Between a robot's shoulder bearing and its arm sits a ring that clamps the bearing's inner ring and gives a rotary seal its running surface. Counted from the bearing's outer face, the hub ends 0.3 mm short of it but sends a 40 mm spigot on through the ring into the arm; the inner ring has an 80 mm bore, the seal is for a 90 mm shaft and lies from 4 to 12 mm out, where its fixed carrier ends, and the arm must clear that carrier. Twelve M6 screws on a 64 mm circle pass from hub to arm with about 10 kN each and carry 304 N m, a 4 mm dowel stands 4 mm out of the arm at 38 mm radius, midway between two of the screws, and the ring must stay on the hub before the arm is fitted; it turns at up to 63 rpm in grease, 500 a year.

The seal's lip would wear a groove in soft steel, so the ring is turned and drilled from 42CrMo4, hardened, then ground all over.

It is 90 mm outside to suit the seal and 40 mm in the bore to centre on the spigot. A height of 14 mm puts the arm 2 mm clear of the seal's carrier. The inner face overlaps the bearing's ring from 80 mm outwards. Because the hub stops 0.3 mm short, the screws' force goes through the bearing ring and squeezes it.

At the arm's face, 12 x 10 kN x 0.15 x 0.032 m gives 576 N m by friction, against 304. The dowel only sets the angle, so its hole has 0.3 mm of play.

Two M3 screws, sunk 5 mm below the arm's face, hold the ring on the hub until the arm is on. A 1 mm chamfer leads the seal over the edge.

CAD program (build123d, mm):

```python
"""Shoulder output flange. Squeezes the bearing's inner ring between hub and arm; the seal runs on its hardened rim. Two screws keep it on the hub until the arm is on.

The bearing's outer face lies on z = -49, and outwards is down: the arm's face lies on z = -63.
"""

import math
from dataclasses import dataclass
from build123d import *

UP = (0, 0, 1)
DOWN = (0, 0, -1)
PITCH = {3: 0.5, 4: 0.7, 5: 0.8, 6: 1, 10: 1.5}
CLEAR = {3: 3.4, 4: 4.5, 5: 5.5, 6: 6.6, 10: 11}
SINK = {3: 6.2, 4: 8, 5: 9.5, 6: 11}
DRILL_POINT = 140
SMALL_DOWEL = (4, 12)
ARM_DOWEL_OUT = 4


@dataclass(frozen=True)
class Motor:
    """An AC servo motor to the usual frame sizes; its face lies on z = 0, and its shaft points down."""
    name: str
    frame: float
    pilot: float
    pcd: float
    screw: int
    flange_t: float
    shaft: float
    shaft_l: float
    key: tuple  # width, length, depth in the shaft, depth in the hub (DIN 6885)
    case_l: float
    brake_l: float
    rotor: tuple  # diameter, length
    grams: tuple  # case, rotor, encoder, brake
    encoder_l: float = 22
    shoulder: float = 3.5  # of the shaft, below the face


@dataclass(frozen=True)
class Joint:
    """A strain wave joint. The circular spline seats on z = 0, with the motor above and the output below."""
    name: str
    motor: Motor
    size: int
    ratio: int
    gear: str  # its type and rated torque
    torque: tuple  # at the joint: rated, peak
    spline: tuple  # outside, width, bolt circle
    cup: tuple  # depth, boss, bore, bolt circle
    hub: tuple  # of the wave generator: diameter, height
    gear_screw: int
    gear_grams: tuple
    bearing: tuple  # bore, outside, width, roller circle, roller
    bearing_rating: float
    bearing_grams: tuple
    shoulders: tuple  # for the inner and the outer ring
    seal: tuple  # shaft, outside, width
    neck: float  # housing round the circular spline
    body: float  # housing round the bearing
    rim: tuple  # diameter, low and high face, bolt circle, screw
    retainer_pcd: float
    flange_pcd: float
    output: tuple  # flange height, spigot, bolt circle, screws
    housing: tuple  # material, finish
    tap_depth: float  # in the housing

    face = property(lambda j: j.motor.shaft_l + 0.5)  # of the motor
    top = property(lambda j: j.face - MOTOR_FLANGE_T)  # of the housing
    boss = property(lambda j: -j.cup[0])  # the flexspline's output face
    hub_face = property(lambda j: j.boss - SHIM_T)
    boss_t = property(lambda j: round(0.21 * j.size, 1))
    hub_back = property(lambda j: j.boss - 1.2)
    bearing_top = property(lambda j: j.hub_back - HUB_LIP)
    bearing_low = property(lambda j: j.bearing_top - j.bearing[2])
    retainer_low = property(lambda j: j.bearing_low - RETAINER_T)
    out = property(lambda j: j.bearing_low - j.output[0])  # the face that the inner arm is screwed to


MOTOR_FLANGE_T = 10
RETAINER_T = 12
HUB_LIP = 8
KEEPER_SINK = 5  # of the screws that hold the output flange on the hub
CLAMP_GAP = 0.3  # left open so that bearing rings are squeezed at their least width
SHIM_T = 0.15
ENCODER = "23 bit absolute encoder"
SHOULDER_MOTOR = Motor(f"AC servo motor 750 W, 2.39 N m, 220 V, 80 frame, shaft seal, {ENCODER}", 80, 70, 90, 6, 8, 19, 35, (6, 14, 3.5, 2.8), 75, 0, (44, 50), (1500, 650, 90, 0))
SHOULDER = Joint("Shoulder", SHOULDER_MOTOR, 32, 50, "99 N m, high-torque type", (90, 281), spline=(110, 14, 100), cup=(23.8, 52, 26, 40), hub=(31.4, 20.2), gear_screw=5, gear_grams=(445, 178, 200, 12, 55),
                 bearing=(80, 120, 16, 99, 6.1), bearing_rating=42.1, bearing_grams=(402, 298), shoulders=(90, 110), seal=(90, 110, 8),
                 neck=132, body=140, rim=(176, -19, -7, 165, 6), retainer_pcd=130, flange_pcd=121, output=(14, 40, 64, 12),
                 housing=("aluminium 6061-T6", "black anodised"), tap_depth=13)


@dataclass(frozen=True)
class Holes:
    """Like holes that start at the points `at` and run along `way`."""
    name: str
    at: list
    way: tuple
    d: float
    depth: float
    kind: str = "plain"  # or tapped, reamed, bored
    through: bool = True
    sink: tuple = None  # counterbore: diameter, depth
    cone: float = None  # countersink's diameter

    core = property(lambda h: round(h.d - PITCH[h.d], 1) if h.kind == "tapped" else h.d - 0.2 if h.kind == "reamed" else h.d)
    drilled = property(lambda h: h.depth + (0 if h.through else 3 * PITCH[h.d] if h.kind == "tapped" else 1.5))
    point = property(lambda h: h.core / 2 / math.tan(math.radians(DRILL_POINT / 2)))


def clear(name, at, way, screw, depth, sunk=0):
    return Holes(name, at, way, CLEAR[screw], depth, sink=(SINK[screw], sunk) if sunk else None)


def tapped(name, at, way, screw, depth, through=False):
    return Holes(name, at, way, screw, depth, "tapped", through)


def circle_of(pcd, count, z, first=0, x=0):
    return [(x + pcd / 2 * math.cos(a), pcd / 2 * math.sin(a), z) for a in (math.radians(first + 360 * k / count) for k in range(count))]


def at_height(points, z, dx=0):
    return [(p[0] + dx, p[1], z) for p in points]


def bevelled(points):
    """Corners (r, z) of a half section; a third number chamfers that corner."""
    corners = []
    for before, corner, after in zip(points[-1:] + points, points, points[1:] + points):
        here = Vector(*corner[:2])
        ends = [here + (Vector(*p[:2]) - here).normalized() * corner[2] for p in (before, after)] if len(corner) > 2 else [here]
        corners += [(round(p.X, 4), round(p.Y, 4)) for p in ends]
    return corners


def half_section(points):
    with BuildSketch(Plane.XZ) as section:
        with BuildLine():
            Polyline(*bevelled(points), close=True)
        make_face()
    return section.sketch


def mouths(holes):
    return [Location(Plane(p, z_dir=-Vector(holes.way))) for p in holes.at]


def cut_holes(*groups):
    """Takes the holes out of the part that is being built. Threads are drawn at their major diameter."""
    for h in groups:
        r, over = h.d / 2, 1
        mouth = [(h.sink[0] / 2, over), (h.sink[0] / 2, -h.sink[1]), (r, -h.sink[1])] if h.sink else [(h.cone / 2, over), (h.cone / 2, 0), (r, r - h.cone / 2)] if h.cone else [(r, over)]
        step = [(r, -h.depth), (h.core / 2, -h.depth)] if h.kind != "plain" else []
        end = [(r, -h.depth - over), (0, -h.depth - over)] if h.through else [*step, (h.core / 2, -h.drilled), (0, -h.drilled - h.point)]
        tool = Solid.revolve(half_section([(0, over), *mouth, *end]).face(), 360, Axis.Z)
        add([mouth * tool for mouth in mouths(h)], mode=Mode.SUBTRACT)


def dowel_y(j):
    """Of the dowel that clocks a joint's output to the arm."""
    return j.output[2] / 2 + 6


def hub_holes(j):
    """The shoulder's arm screws pass through the hub from inside; the elbow's come up through the arm into it."""
    (pcd, count), face = j.output[2:], j.bearing_low + CLAMP_GAP
    arm = (clear("arm screws", circle_of(pcd, count, j.hub_back, 15), DOWN, 6, j.hub_back - j.bearing_low, 6.5) if j is SHOULDER
           else tapped("arm screws", circle_of(pcd, count, face, 22.5), UP, 6, 10.5))
    return dict(arm=arm, cup=tapped("flexspline", circle_of(j.cup[3], 8, j.hub_face), DOWN, j.gear_screw, 2 * j.gear_screw + 2),
                keepers=tapped("keeper screws", circle_of(pcd + 6, 2, face), UP, 3, 8))


def output_flange_section(j):
    return [(j.output[1] / 2, j.out, 0.5), (j.seal[0] / 2, j.out, 0.5), (j.seal[0] / 2, j.bearing_low, 1), (j.output[1] / 2, j.bearing_low, 0.6)]


def output_flange_holes(j):
    return dict(arm=clear("arm screws", at_height(hub_holes(j)["arm"].at, j.bearing_low), DOWN, 6, j.output[0]),
                keepers=clear("keeper screws", at_height(hub_holes(j)["keepers"].at, j.out), UP, 3, j.output[0], KEEPER_SINK),
                dowel=Holes("the arm's dowel", [(0, dowel_y(j), j.out)], UP, SMALL_DOWEL[0] + 0.3, ARM_DOWEL_OUT, through=False))


S = SHOULDER
j = S

with BuildPart() as flange:
    revolve(half_section(output_flange_section(j)), Axis.Z)
    cut_holes(*output_flange_holes(j).values())

result = flange.part
```
